On the back of a robot's base, one connector opening stays unused until a customer orders a further socket. It needs a removable closure.

Datum: centre of the opening, seen from outside.

- The opening is 22 mm wide and 38 mm high, in a flat steel plate 4 mm thick.
- Four M4 threads go through that plate at (±17, ±25) mm.
- The screws are M4 × 6 with cylindrical heads of 7 mm.
- A neighbouring screw head, 10 mm across, sits at (−28, 43) mm and must stay free.
- Liquid sealant is applied at assembly; the joint has to keep out dust and splashes to IP54.
- There is no load beyond handling and a water splash.
- 500 a year.

This only has to stay flat and seal, so I use a plain rectangle of 2 mm DC01 sheet. Laser cutting needs no die, which 500 small covers a year would hardly repay. Paint protects it.

At 48 × 64 mm it overlaps the opening by 13 mm on every side, which gives the sealant a broad band and leaves 7 mm from each screw's centre to the edge. The top edge ends at 32 mm, 6 mm below the neighbouring screw head. Corners have a 4 mm radius so that they do not catch a hand or a cable.

The thickness also suits the screws: 2 mm under the head leaves 4 mm of an M4 × 6 for the threaded plate, so the tip ends flush inside. The holes are 4.5 mm, enough to take up the position errors of four threads.

The model, in build123d:

```python
"""Blank cover."""

import math
from dataclasses import dataclass, replace
from build123d import *

ELBOW_RISE = 300
TUBE_AXIS = (0, ELBOW_RISE)
PITCH = {3: 0.5, 4: 0.7, 5: 0.8, 6: 1, 8: 1.25, 10: 1.5, 12: 1.75, 16: 2, 20: 2.5}
CLEAR = {3: 3.4, 4: 4.5, 5: 5.5, 6: 6.6, 8: 9, 10: 11, 12: 13.5, 16: 17.5, 20: 22}
HEAD = {3: 5.5, 4: 7, 5: 8.5, 6: 10, 8: 13, 10: 16, 12: 18, 16: 24, 20: 30}  # ISO 4762
WASHERS = {10: (10.5, 20, 2), 20: (21, 37, 3)}  # ISO 7089, 300 HV
WAYS = {"+X": Vector(1, 0, 0), "-X": Vector(-1, 0, 0), "+Y": Vector(0, 1, 0),
        "-Y": Vector(0, -1, 0), "+Z": Vector(0, 0, 1), "-Z": Vector(0, 0, -1)}
SKETCH_PLANES = {"X": Plane.YZ, "Y": Plane.XZ, "Z": Plane.XY}
CUT = Mode.SUBTRACT


def point(axis, level, at=(0, 0)):
    """The point at level along an axis; at is (y, z), (x, z) or (x, y)."""
    return SKETCH_PLANES[axis[-1]].from_local_coords(tuple(at)) + WAYS["+" + axis[-1]] * level


def facing(way, level, at=(0, 0), turn=0):
    """The place whose z points along way, and whose x lies at the angle turn in that axis's sketch plane."""
    return Location(Plane(point(way, level, at), x_dir=point(way, 0, polar(1, turn)), z_dir=WAYS[way]))


def up(z):
    return Pos(0, 0, z)


def sign(way):
    return 1 if way[0] == "+" else -1


def polar(r, angle, at=(0, 0)):
    return at[0] + r * math.cos(math.radians(angle)), at[1] + r * math.sin(math.radians(angle))


def ring(r, count, first=0, at=(0, 0)):
    return [polar(r, first + k * 360 / count, at) for k in range(count)]


def grid(firsts, seconds):
    return [(a, b) for a in firsts for b in seconds]


def oblong(a0, a1, b0, b1, r=0):
    return [(a0, b0, r), (a1, b0, r), (a1, b1, r), (a0, b1, r)]


def outline(corners):
    """A polygon; a corner's third number is its radius."""
    with BuildSketch() as sketch:
        with BuildLine():
            Polyline(*[c[:2] for c in corners], close=True)
        make_face()
        for a, b, r in [c for c in corners if len(c) > 2 and c[2]]:
            fillet(sketch.vertices().sort_by_distance((a, b, 0))[0], r)
    face = sketch.face()
    return face if face.normal_at().Z > 0 else -face


def disc(d, at=(0, 0)):
    return Face(Wire.make_circle(d / 2, Plane((*at, 0))))


@dataclass
class Holes:
    """Holes sunk from the face at level, which looks along way: drilled, flat (counterbores), reamed or tapped."""
    way: str
    level: float
    points: list
    d: float
    depth: float
    kind: str = "drilled"
    through: bool = False

    @property
    def core_depth(self):
        return self.depth + (0 if self.through else {"tapped": 2 * PITCH.get(self.d, 0), "reamed": 0.5}.get(self.kind, 0))

    def solids(self):
        hole = Solid.make_cylinder(self.d / 2, self.depth, Plane((0, 0, -self.depth)))
        if self.core_depth > self.depth:
            core = self.d - (PITCH[self.d] if self.kind == "tapped" else 0.2)
            hole = hole.fuse(Solid.make_cylinder(round(core + 0.01, 1) / 2, self.core_depth, Plane((0, 0, -self.core_depth))))
        return [facing(self.way, self.level, p) * hole for p in self.points]

    def threads(self):
        return [{"male": False, "d": self.d, "pitch": PITCH[self.d], "from": list(point(self.way, self.level, p)),
                 "to": list(point(self.way, self.level - sign(self.way) * self.depth, p))} for p in self.points]


@dataclass
class Bolts:
    """Socket screws whose heads look along way; they clamp grip onto the face at level, through a washer of that thickness."""
    way: str
    level: float
    points: list
    d: int
    length: int
    grip: float
    washer: float = 0

    @property
    def under_head(self):
        return self.level + sign(self.way) * self.grip

    def tapped(self, through=0):
        depth = through or math.ceil(self.length - self.grip - self.washer + 1.6 * PITCH[self.d])
        return Holes(self.way, self.level, self.points, self.d, depth, "tapped", bool(through))

    def clear(self):
        return Holes(self.way, self.under_head, self.points, CLEAR[self.d], self.grip, through=True)

    def sunk(self, depth):
        d = WASHERS[self.d][1] + 3 if self.washer else HEAD[self.d] + (2 if self.d > 8 else 1)
        return Holes(self.way, self.under_head + sign(self.way) * depth, self.points, d, depth, "flat")

    def places(self):
        return [facing(self.way, self.under_head, p) * up(self.washer) for p in self.points]


def cut(*features):
    if features:
        add([solid for feature in features for solid in feature.solids()], mode=CUT)


@dataclass
class Sheet:
    """A laser-cut blank: corners, round holes (d, points), windows, and bends (x, angle) along its y."""
    t: float
    corners: list
    holes: tuple = ()
    windows: tuple = ()
    bends: tuple = ()
    taps: tuple = ()

    @property
    def radius(self):
        return 1.5 * self.t

    def allowance(self, angle):
        return math.radians(abs(angle)) * (self.radius + 0.43 * self.t)

    def flat(self):
        with BuildSketch() as blank:
            add(outline(self.corners) if isinstance(self.corners, list) else disc(self.corners))
            for d, points in self.holes:
                with Locations(*points):
                    Circle(d / 2, mode=CUT)
            for window in self.windows:
                add(outline(window), mode=CUT)
        return blank.face()

    def hinge(self, x, angle):
        return Axis((x - self.allowance(angle) / 2, 0, self.t + self.radius if angle > 0 else -self.radius), (0, -angle, 0))

    def panel(self, count):
        """Where the blank lies after that many bends."""
        place = Location()
        for x, angle in self.bends[:count]:
            centre = self.hinge(x, angle).position
            place *= Pos(centre) * Rot(0, -angle, 0) * Pos(-centre) * Pos(-self.allowance(angle), 0, 0)
        return place

    def part(self):
        with BuildPart() as blank:
            extrude(self.flat(), self.t, dir=(0, 0, 1))
            cut(*[Holes("+Z", self.t, points, d, self.t, "tapped", True) for d, points in self.taps])
        if not self.bends:
            return blank.part
        edges = [-2000, *[x + side * self.allowance(angle) / 2 for x, angle in self.bends for side in (-1, 1)], 2000]
        with BuildPart() as bent:
            for k, (start, end) in enumerate(zip(edges[::2], edges[1::2])):
                panel = blank.part & Solid.make_box(end - start, 4000, 3 * self.t, Plane((start, -2000, -self.t)))
                add(self.panel(k) * panel)
                if k < len(self.bends):
                    edge = panel.faces().filter_by(Axis.X).sort_by(Axis.X)[-1]
                    add(self.panel(k) * Solid.revolve(edge, abs(self.bends[k][1]), self.hinge(*self.bends[k])))
        return bent.part


@dataclass
class Motor:
    """An AC servo motor; its flange lies on z = 0 and its shaft points to -z."""
    square: int
    flange: int
    pilot: float
    circle: int
    screw: int
    screw_length: int
    shaft: int
    shaft_length: int
    stator_end: int
    brake_end: int
    cap: int
    length: int
    rated: float
    peak: float

    def bolts(self, way, level, at, turn=0):
        return Bolts(way, level, ring(self.circle / 2, 4, 45 + turn, at), self.screw, self.screw_length, self.flange)


WRIST_MOTOR = Motor(130, 12, 110, 145, 8, 25, 24, 79, 105, 145, 76, 180, 9.6, 28)
MOUNT_BACK = 150
MOUNT_FACE = 176
W_MODULE = 2
W_PINION = 30
W_WHEEL = 62
WRIST_MOTOR_WAY = dict(R=19, B=133, T=227)  # round the forearm's axis
WRIST_MOTOR_AT = {k: polar(W_MODULE * (W_PINION + W_WHEEL) / 2, a, TUBE_AXIS) for k, a in WRIST_MOTOR_WAY.items()}
WRIST_MOTOR_BOLTS, CORNER_BOLTS = {}, {}  # the outer screws of each motor pass through the mount and hold its corners down too
for axis, centre in WRIST_MOTOR_AT.items():
    four = WRIST_MOTOR.bolts("-X", MOUNT_BACK, centre)
    outer = [p for p in four.points if math.dist(p, TUBE_AXIS) > 130]
    WRIST_MOTOR_BOLTS[axis] = replace(four, points=[p for p in four.points if p not in outer])
    CORNER_BOLTS[axis] = Bolts("-X", MOUNT_FACE, outer, four.d, 55, four.grip + MOUNT_FACE - MOUNT_BACK)
BLANK_COVER = Sheet(2, oblong(-24, 24, -32, 32, 4), [(CLEAR[4], grid((-17, 17), (-25, 25)))])  # over the place of a further socket


def window(at, width, height):
    return oblong(at[0] - width / 2, at[0] + width / 2, at[1] - height / 2, at[1] + height / 2, 2)


result = BLANK_COVER.part()
```
